This panel closes the top of a small tracked robot's welded steel hull and carries its lid. Measure x forward from a cross line and y from the centreline. The hull's side walls stand at y ±209, the nose ends at x 425, and a rear slope falls away at 33.8 degrees from x -299.

The lid is held by M8 screws at x -205, -90, 25 and 135 with y ±151, and at x 318 with y ±85 and ±180. They are reached only from above. The lid's foam seal and the upstand inside it need flat, closed metal from y 189 outward on each side, behind x -253 and ahead of x 333. An electronics shelf, 260 mm wide and reaching from x -240 to 296, must pass down into the hull. The lid brings about 700 N. We need 40 a year, for outdoor use.

The panel has to be a flat seat for the seal and a large opening at once. It is one flat blank of 2 mm S235, laser-cut, welded into the hull and powder-coated with it. No bends means nothing disturbs the sealing face.

The opening is 550 × 270 mm, which leaves the shelf 5 mm at each side and at least 5 mm at the ends. Its corners have a 10 mm radius.

A thread cut in 2 mm sheet would have fewer than two turns of M8. The twelve screw holes are therefore 10.5 mm pilots for weld nuts underneath, which also stay put when the screws are driven from above.

Eight windows between the screws take out about 0.5 kg. They end at y 187, 2 mm short of the upstand, so the upstand rests on metal all along. An 8 mm web remains between the windows and the main opening.

The model, in build123d:

```python
"""Hull top."""

import math
from build123d import *

HULL_W = 424
HULL_T = 3
PANEL_T = 2
HULL_BACK = -444
HULL_NOSE = 425
HULL_TOP = 341
SLOPE_HEAD_X, SLOPE_FOOT_Z = -299, 244
HULL_IN = HULL_W / 2 - HULL_T
TOP_WINDOWS = {(140, 44): [(226, y) for y in (-165, 165)], (84, 44): [(x, y) for x in (-148, -33, 80) for y in (-165, 165)]}  # by size
BAY_BACK, BAY_FRONT, BAY_W = -245, 305, 270  # opening under the lid
LID_SCREWS = [(x, y) for x in (-205, -90, 25, 135) for y in (-151, 151)]  # along both sides of the opening
BONNET_SCREWS = [(318, y) for y in (-180, -85, 85, 180)]
SLOPE_ANGLE = math.degrees(math.atan2(HULL_TOP - SLOPE_FOOT_Z, SLOPE_HEAD_X - HULL_BACK))
SLOPE = Plane((SLOPE_HEAD_X, 0, HULL_TOP), (0, 1, 0), Vector(0, 0, 1).rotate(Axis.Y, -SLOPE_ANGLE))  # x across, y down the slope
DOWN = (Align.CENTER, Align.CENTER, Align.MAX)


def level(z=0):
    return Plane.XY.offset(z)


def outline(*corners, radius=0):
    """A flat face through corners (u, v), or (u, v, radius) where a corner has a radius of its own."""
    points, path = [Vector(*c[:2]) for c in corners], []
    for k, corner in enumerate(corners):
        p, r = points[k], corner[2] if len(corner) > 2 else radius
        a, b = (points[k - 1] - p).normalized(), (points[(k + 1) % len(points)] - p).normalized()
        half = math.radians(a.get_angle(b)) / 2
        path.append((p + a * (r / math.tan(half)), p + (a + b).normalized() * (r / math.sin(half) - r), p + b * (r / math.tan(half))) if r else (p,))
    edges = []
    for this, following in zip(path, path[1:] + path[:1]):
        if len(this) == 3:
            edges.append(Edge.make_three_point_arc(*this))
        if (following[0] - this[-1]).length > 1e-6:
            edges.append(Edge.make_line(this[-1], following[0]))
    face = Face(Wire(edges))
    return face if face.normal_at().Z > 0 else -face


def holes(plane, points, d, depth=None, sink=None, bore=None):
    """Holes into the piece from that plane: plain, countersunk to a diameter, or counterbored (diameter, depth)."""
    with Locations(plane), Locations(*points):
        if sink:
            CounterSinkHole(d / 2, sink / 2, depth, 90)
        elif bore:
            CounterBoreHole(d / 2, bore[0] / 2, bore[1], depth)
        elif depth:
            Cylinder(d / 2, depth, align=DOWN, mode=Mode.SUBTRACT)
        else:
            Hole(d / 2)


back = SLOPE.from_local_coords((0, 0, -PANEL_T)).X
with BuildPart() as top:
    with BuildSketch():
        add(outline((back, -HULL_IN), (HULL_NOSE, -HULL_IN), (HULL_NOSE, HULL_IN), (back, HULL_IN)))
        with Locations(((BAY_BACK + BAY_FRONT) / 2, 0)):
            RectangleRounded(BAY_FRONT - BAY_BACK, BAY_W, 10, mode=Mode.SUBTRACT)
        for size, spots in TOP_WINDOWS.items():
            with Locations(*spots):
                RectangleRounded(*size, 10, mode=Mode.SUBTRACT)
    extrude(amount=PANEL_T)
    holes(level(), LID_SCREWS + BONNET_SCREWS, 10.5)  # pilots of DIN 929 M8 weld nuts

result = top.part
```
